What visitors see as a robot's neck is a cover over a bare metal shaft. It turns with the shaft, 60° each way. Heights are from the top of the drive pulley beneath it.

- Shaft: 29.97 mm diameter, with a flat 1 mm deep along its rear side up to 29 mm.
- The head's yoke begins at 105 mm; its cover has a 56.6 mm hole at 86. The pulley must not be rubbed.
- The body's top has a 66 mm hole on the shaft's axis, about 50 mm up. The gap must keep out fingers and most dust, but never touch: 4 to 6 mm.
- Fixings must hide under the body's top and allow removal.
- It is touched, wiped and scratched, and should stay black.
- The cover carries no load but a hand's grip.
- Build rate: 20 a year.

A scratch must not show, so the colour has to go right through: I turn the sleeve from black acetal rod. It also needs no paint.

The outside is 56 mm, which leaves a 5 mm gap in the body's hole and passes the one in the yoke's cover. The bore is 30.1 mm and slides over the shaft. The length of 102 mm fills the space up to the yoke and stays nearly 3 mm off the pulley.

The wall is 13 mm thick, so it can be tapped directly. Two M4 set screws, 8 and 22 mm above the sleeve's foot, press on the shaft's flat from behind. There they are hidden under the body's top, and two of them keep the sleeve from rocking in its 0.13 mm of play. The edges are chamfered 0.5 mm for the hands.

The model, in CadQuery:

```python
"""Neck sleeve.

z runs up the shaft's axis and is counted from the floor: the top of the drive pulley lies at 1121.2. x points forward.
"""

import cadquery as cq

NECK_D = 56
LEAD = 0.5
SHAFT_D = 30
SLEEVE_Z = (1124, 1226)
SLEEVE_SCREW_Z = (1132, 1146)

sleeve = (
    cq.Workplane("XY", origin=(0, 0, SLEEVE_Z[0]))
    .circle(NECK_D / 2)
    .circle((SHAFT_D + 0.1) / 2)
    .extrude(SLEEVE_Z[1] - SLEEVE_Z[0])
    .edges("%CIRCLE")
    .chamfer(LEAD)
)

tap_holes = (
    cq.Workplane("YZ")
    .pushPoints([(0, z) for z in SLEEVE_SCREW_Z])
    .circle(4 / 2)
    .extrude(-NECK_D)
)

result = sleeve.cut(tap_holes)
```
